Design the arm that carries a folding quadcopter's front left, clockwise motor and swings 113.7° rearward to lie beside the body (200,000 a year, dry outdoor use). From the hinge axis and a level 0.04 mm above the body's support ring, two 3.9 mm posts meet 4.5 mm up, between thrust faces at 1.1 and 10.36 mm; the motor, 17.5 mm across with four M1.6 threads on an 11 mm circle, sits 69.9 mm outboard, 35.8 mm forward and 3.6 mm up; the folded arm must clear a flank 4 mm inboard, which falls back to 7 mm beside the motor and stops the motor's cup about 5.2 mm inboard and 75 mm rearward; a flat stop lies 5.3 mm from the axis, 41° forward of inboard; and a 9 N/mm spring bump points outward from inboard, its free tip 4.2 mm from the axis. The arm takes 0.9 N of thrust, 7.8 mN·m of motor reaction and 3.5 N from a leg under the motor, and hides three 0.8 mm leads with a 9.8 x 3.3 mm plug. A separate cover, which carries the leg, closes the arm from below; it is held by two 1.4 mm tapping screws, 24 and 57 mm along the beam from the hinge, and by three of the motor's screws.

Hidden leads suggest a beam that is open underneath: an ABS moulding with 1 mm walls and a 1.1 mm roof. The beam is 10.8 mm wide. Centred on the hinge, it would reach 5.4 mm inboard when folded and strike the flank, so I offset it by 4.1 mm.

The leg's 3.5 N bends the arm most near the hinge, where I thicken both walls to about 2 mm and run webs into the eye. The hub rises above the eye to make the bearing 9.2 mm long. The leg's load then puts about 3.5 x 78.5 / 9.2 = 30 N on each end.

Two notches in the eye take the spring's bump. Each lies 4° past its end of the swing, so the spring pushes on a ramp and holds the arm against its stop.

The cup clears the motor by 0.4 mm. The plug passes a 10.9 x 4.1 mm window in its floor, and a slit in the eye lets the leads be laid in sideways. Two raised pips mark the rotor's hand.

CAD program (CadQuery, mm):

```python
"""Front left arm, swung open. The origin lies on the hinge's axis, level with the eye's underside; x points outboard, -y forward and z up."""

import math
import cadquery as cq

WALL = 1.2
THIN = 1.0  # the arm's walls
DRAFT = 1.0
RIB_DRAFT = 0.8
FAR = 150  # reach of cutting bodies
SMALL_PILOT = 1.1
SMALL_BOSS = 3.1
EYE_R = 5.3
EYE_H = 7.5
HUB_R = 3
THRUST_Z, THRUST_D, POST_TOP, END_PLAY = 1.1, 5.6, 4.5, (0.04, 0.06)  # end play under and over the eye
HUB_TOP, HUB_WAIST = 10.3, 3.95  # the hub stands above the eye, and the motor's leads lie round it; its bore follows the draft of both posts
WEB_T, ARM_ROOF, NECK_ROOF, HUB_COLLAR = 1.4, 1.1, 1.7, (4.3, -76, -14)
LEAD_SLOT = (18, 60)  # the motor's leads rise through the eye's roof between these angles
LEAD_SLIT, PLUG_WINDOW = (52, 1.05), (-8.9, 2, 4.1)  # they are laid in through a slit (angle, width) in the eye, and their plug passes a window in the cup's floor
DOUBLER = (6.5, 23, 50, 1.05)  # a front arm lands on its leg, so its walls are doubled: from, full to, run out at, thickness
PIP_D, PIP_H, PIP_PITCH, PIP_INSET = 1.4, 0.25, 2.2, 8
DIMPLE_D, DIMPLE_DEEP, DIMPLE_INSET = 1.5, 0.3, 3.4  # in each arm's neck
CUP_R, CUP_BORE, CUP_BLEND, CUP_CHAMFER = 10.4, 9.35, 4, 0.35
HEADING, FOLD, LENGTH, OFFSET, WIDTH = -24.1, 113.7, 78.4, 4.1, 10.8
FLARE, HEEL, NECK, TOP, CUP, SEAT = 7.5, 8, 17, 9.9, 8.7, 3.6
SOLE = [(14, 0), (15, -0.1), (95, -2.9)]
WEBS = [[(1.9, -1.7), (8.6, -9.6)], [(7.4, -9.5), (9, -3)], [(2.6, -0.5), (9, -2.4), (16.5, -3.2)]]
COVER_INSET = 2
COVER_SCREW_INSETS = (7, 11)
HEEL_R, FLARE_R, ARM_EDGE_R = 4, 7, 0.5
NOTCH_FLOOR, NOTCH_W, NOTCH_RAMP, NOTCH_LEAD = 4.4, 1.4, 50, 4  # a notch lies NOTCH_LEAD degrees beyond the stop
MOTOR_PCD = 11

MOTOR_AT = (LENGTH, -OFFSET)
COVER_SCREWS = [(SOLE[1][0] + COVER_INSET + COVER_SCREW_INSETS[0], -OFFSET), (LENGTH - CUP_R - COVER_SCREW_INSETS[1], -OFFSET)]


def rect(x0, x1, y0, y1):
    return [(x0, y0), (x1, y0), (x1, y1), (x0, y1)]


def inset(corners, by):
    """The same outline, moved inward."""
    points = [cq.Vector(*c) for c in corners]
    way = math.copysign(1, sum(a.cross(b).z for a, b in zip(points, points[1:] + points[:1])))
    out = []
    for i, p in enumerate(points):
        a = (p - points[i - 1]).normalized()
        b = (points[(i + 1) % len(points)] - p).normalized()
        q = p + cq.Vector(-a.y - b.y, a.x + b.x) * (by * way / (1 + a.dot(b)))
        out.append((q.x, q.y))
    return out


def fence(line, thick):
    """The plan of a wall that stands to the right of a line of points."""
    points = [cq.Vector(*p) for p in line]
    ways = [(b - a).normalized() for a, b in zip(points, points[1:])]
    behind = [p + cq.Vector(a.y + b.y, -a.x - b.x) * (thick / (1 + a.dot(b))) for p, a, b in zip(points, ways[:1] + ways, ways + ways[-1:])]
    return [(p.x, p.y) for p in points + behind[::-1]]


def block(corners, z0, z1, draft=RIB_DRAFT):
    """A prism that has the outline at z0 and narrows toward z1."""
    end = inset(corners, (z1 - z0) * math.tan(math.radians(draft)))
    return (
        cq.Workplane("XY", origin=(0, 0, z0))
        .polyline(corners).close()
        .workplane(offset=z1 - z0)
        .polyline(end).close()
        .loft(ruled=True)
    )


def pin(at, d, z0, z1, draft=RIB_DRAFT):
    """A round boss or core pin of diameter d at z0 that narrows toward z1."""
    height = abs(z1 - z0)
    end = d / 2 - height * math.tan(math.radians(draft))
    return cq.Workplane(obj=cq.Solid.makeCone(d / 2, end, height, cq.Vector(at[0], at[1], z0), cq.Vector(0, 0, math.copysign(1, z1 - z0))))


def polar(radius, angle):
    return cq.Vector(radius * math.cos(math.radians(angle)), radius * math.sin(math.radians(angle)))


def turned(body, angle):
    return body.rotate((0, 0, 0), (0, 0, 1), angle)


def heel_angle():
    """Where the straight flank of the heel touches the eye."""
    knee = cq.Vector(HEEL, -OFFSET - WIDTH / 2)
    return math.degrees(math.atan2(knee.y, knee.x) - math.acos(EYE_R / knee.Length))


def arm_plan(z, wall):
    """The outline of eye, neck, beam and motor cup; with a wall, that of the channel inside."""
    front, back, cup = -OFFSET - WIDTH / 2 + wall, -OFFSET + WIDTH / 2 - wall, cq.Vector(*MOTOR_AT)
    eye, blend, radius, half = EYE_R - wall, CUP_BLEND + wall, CUP_R - wall, WIDTH / 2 - wall
    run = math.sqrt((radius + blend) ** 2 - (half + blend) ** 2)
    centres = [cup + cq.Vector(-run, s * (half + blend)) for s in (-1, 1)]
    starts = [cup + cq.Vector(-run, s * half) for s in (-1, 1)]
    meets = [cup + (c - cup).normalized() * radius for c in centres]
    middles = [c + (s + m - c * 2).normalized() * blend for c, s, m in zip(centres, starts, meets)]
    knee = cq.Vector(FLARE, back + wall)
    tangent = math.degrees(math.atan2(knee.y, knee.x) + math.acos(EYE_R / knee.Length))
    shoulder = polar(eye, tangent)
    flare_at = knee + cq.Vector(FLARE_R * math.tan(math.radians(90 - tangent) / 2), FLARE_R)
    flare = [flare_at - polar(FLARE_R + wall, angle) for angle in (90, 45 + tangent / 2, tangent)]
    touch = heel_angle()
    heel_at = cq.Vector(HEEL + HEEL_R * math.tan(math.radians(-90 - touch) / 2), front - wall + HEEL_R)
    heel = [heel_at + polar(HEEL_R - wall, angle) for angle in (touch, touch / 2 - 45, -90)]
    heel_from = polar(eye, touch)
    return (
        cq.Workplane("XY", origin=(0, 0, z))
        .moveTo(heel_from.x, heel_from.y)
        .lineTo(heel[0].x, heel[0].y)
        .threePointArc(heel[1], heel[2])
        .lineTo(starts[0].x, starts[0].y)
        .threePointArc(middles[0], meets[0])
        .threePointArc(cup + cq.Vector(radius, 0), meets[1])
        .threePointArc(middles[1], starts[1])
        .lineTo(flare[0].x, flare[0].y)
        .threePointArc(flare[1], flare[2])
        .lineTo(shoulder.x, shoulder.y)
        .threePointArc(polar(eye, 130), heel_from)
        .close()
        .val()
    )


def arm_prism(wall):
    """The arm's plan drawn up with its draft; it has its true size at z = 0."""
    lean = math.tan(math.radians(RIB_DRAFT))
    return cq.Workplane(obj=cq.Solid.makeLoft([arm_plan(z, wall + z * lean) for z in (-4, 12)], True))


def lengthwise(profile):
    return cq.Workplane("XZ").polyline(profile).close().extrude(30, both=True)


def sole_z(u):
    (u0, z0), (u1, z1) = SOLE[1:]
    return z0 + (z1 - z0) * (u - u0) / (u1 - u0)


def under_sole():
    return lengthwise([(-FAR, 0), *SOLE, (FAR, sole_z(FAR)), (FAR, -60), (-FAR, -60)])


def arm_roof(wall):
    """All that lies over the arm's top: neck, raised beam and the flat before the cup."""
    end = LENGTH - CUP_R - 1.2
    line = [(-FAR, EYE_H), (NECK + wall / 2, EYE_H), (NECK + 1.6 + wall / 2, TOP), (end - 1.6 - wall / 2, TOP), (end - wall / 2, EYE_H), (FAR, EYE_H)]
    return lengthwise([(u, z - wall) for u, z in line] + [(FAR, 30), (-FAR, 30)])


def arm_room():
    """The channel that opens downward: it runs from the eye under the floor of the cup."""
    cup = pin(MOTOR_AT, 2 * (CUP_BORE - 0.2 + THIN), SEAT - WALL, 20, -DRAFT)
    return arm_prism(THIN).cut(arm_roof(ARM_ROOF)).cut(cup)


def sector(r0, r1, start, end, z0, z1):
    inner, outer = [[polar(r, angle) for angle in (start, (start + end) / 2, end)] for r in (r0, r1)]
    return (
        cq.Workplane("XY", origin=(0, 0, z0))
        .moveTo(inner[0].x, inner[0].y)
        .threePointArc(inner[1], inner[2])
        .lineTo(outer[2].x, outer[2].y)
        .threePointArc(outer[1], outer[0])
        .close()
        .extrude(z1 - z0)
    )


def lead_slot():
    return sector(HUB_R + 0.1, EYE_R - THIN - 0.12, *LEAD_SLOT, EYE_H - NECK_ROOF - 0.1, EYE_H + 0.1)


def lead_slit():
    angle, wide = LEAD_SLIT
    return turned(block(rect(HUB_R + 0.5, EYE_R + 1.5, -wide / 2, wide / 2), -0.1, EYE_H + 0.1, -0.5), angle)


def doublers():
    """The plans of the strips that thicken both walls of a front arm."""
    start, full, end, thick = DOUBLER
    inner, out = WIDTH / 2 - THIN, THIN / 2
    strips = [[(first, inner + out), (first + 2, inner - thick), (full, inner - thick), (end, inner), (end, inner + out)] for first in (start, start + 3)]
    return [[(u, way * v - OFFSET) for u, v in strip] for way, strip in zip((-1, 1), strips)]


def notch_angles():
    """Where the eye's two notches lie: the spring's bump faces the one with the arm open, the other with it folded."""
    inboard = 180 - HEADING
    return inboard + NOTCH_LEAD, inboard - FOLD - NOTCH_LEAD


def notch_plan():
    floor, half = NOTCH_FLOOR + 0.05, NOTCH_W / 2 - 0.03
    mouth = half + 2 / math.tan(math.radians(NOTCH_RAMP))
    return [(floor, -half), (floor + 2, -mouth), (floor + 2, mouth), (floor, half)]


def cover_seat_z(u):
    """Where a cover's boss meets the arm's."""
    return sole_z(u) + 2.3


def arm_holes():
    u, v = MOTOR_AT
    screws = cq.Workplane("XY", origin=(u, v, -1)).polarArray(MOTOR_PCD / 2, 45, 360, 4).circle(0.9).extrude(SEAT + 1)
    start, end, wide = PLUG_WINDOW
    window = (  # also clears the clip on the motor's shaft
        cq.Workplane("XY", origin=(u + (start + end) / 2, v, -1))
        .rect(end - start, wide)
        .extrude(SEAT + 1)
        .edges("|Z")
        .fillet(1)
    )
    bore = [pin((0, 0), HUB_WAIST, POST_TOP, z, -0.5) for z in (-1, HUB_TOP + 1)]
    dimple = pin((NECK - DIMPLE_INSET, v), DIMPLE_D, EYE_H + 0.1, EYE_H - DIMPLE_DEEP, 15)
    return [*bore, pin((0, 0), THRUST_D + 0.7, -1, THRUST_Z + END_PLAY[0]), lead_slot(), lead_slit(), dimple, screws, window]


def arm_solid():
    cup_top = pin(MOTOR_AT, 2 * (CUP_R - CUP_CHAMFER), CUP, EYE_H - 0.5, -30)
    arm = arm_prism(0).cut(arm_roof(0).cut(cup_top))
    arm = arm.faces(">Z").edges().fillet(ARM_EDGE_R)
    arm = arm.cut(arm_room()).cut(under_sole()).cut(pin(MOTOR_AT, 2 * CUP_BORE - 0.4, SEAT, 20, -DRAFT))

    hub = cq.Workplane("XY")
    hub.add(pin((0, 0), 2 * HUB_R, THRUST_Z + END_PLAY[0], EYE_H - 0.3, -RIB_DRAFT))
    hub.add(pin((0, 0), 2 * HUB_R, EYE_H - 0.3, HUB_TOP))
    arm = arm.union(hub)

    strips = cq.Workplane("XY")
    for plan in doublers():
        strips.add(block(plan, -2, TOP, -RIB_DRAFT).intersect(arm_prism(THIN / 4)).cut(arm_roof(THIN / 2)).cut(under_sole()))
    arm = arm.union(strips)

    webs = [block(fence(line, WEB_T), 0, EYE_H - 0.5, -RIB_DRAFT) for line in WEBS]
    webs.append(sector(HUB_R - 0.5, *HUB_COLLAR, 0, EYE_H - 0.5))
    webs.append(block(rect(0.5, NECK - 1, -12, 8), EYE_H - NECK_ROOF, EYE_H - 0.5, -RIB_DRAFT))
    backing = block([(HUB_R - 0.7, -0.4), (EYE_R - 0.5, -2.3), (EYE_R - 0.5, 2.3), (HUB_R - 0.7, 0.4)], 0, EYE_H - 0.5, -RIB_DRAFT)
    webs += [turned(backing, angle) for angle in notch_angles()]
    stiffening = cq.Workplane("XY")
    for web in webs:
        stiffening.add(web.intersect(arm_prism(THIN / 2)))
    arm = arm.union(stiffening)  # these carry a push against the stop into the beam, and back the notches

    for angle in notch_angles():
        arm = arm.cut(turned(block(notch_plan(), -0.1, EYE_H + 0.1, -RIB_DRAFT), angle))
    for at in COVER_SCREWS:
        arm = arm.union(pin(at, SMALL_BOSS, cover_seat_z(at[0]), TOP - 0.4, -DRAFT))
    for hole in arm_holes():
        arm = arm.cut(hole)
    pilots = cq.Workplane("XY", origin=(0, 0, -3)).pushPoints(COVER_SCREWS).circle(SMALL_PILOT / 2).extrude(TOP - THIN + 3)
    return arm.cut(pilots)


arm = arm_solid()

# The hand of a rotor: one pip if it turns anticlockwise, else two in a row along x.
for dx in (-PIP_PITCH / 2, PIP_PITCH / 2):
    arm = arm.union(pin((LENGTH - CUP_R - PIP_INSET + dx, -OFFSET), PIP_D, TOP - 0.35, TOP + PIP_H, 15))

result = turned(arm, HEADING)
```
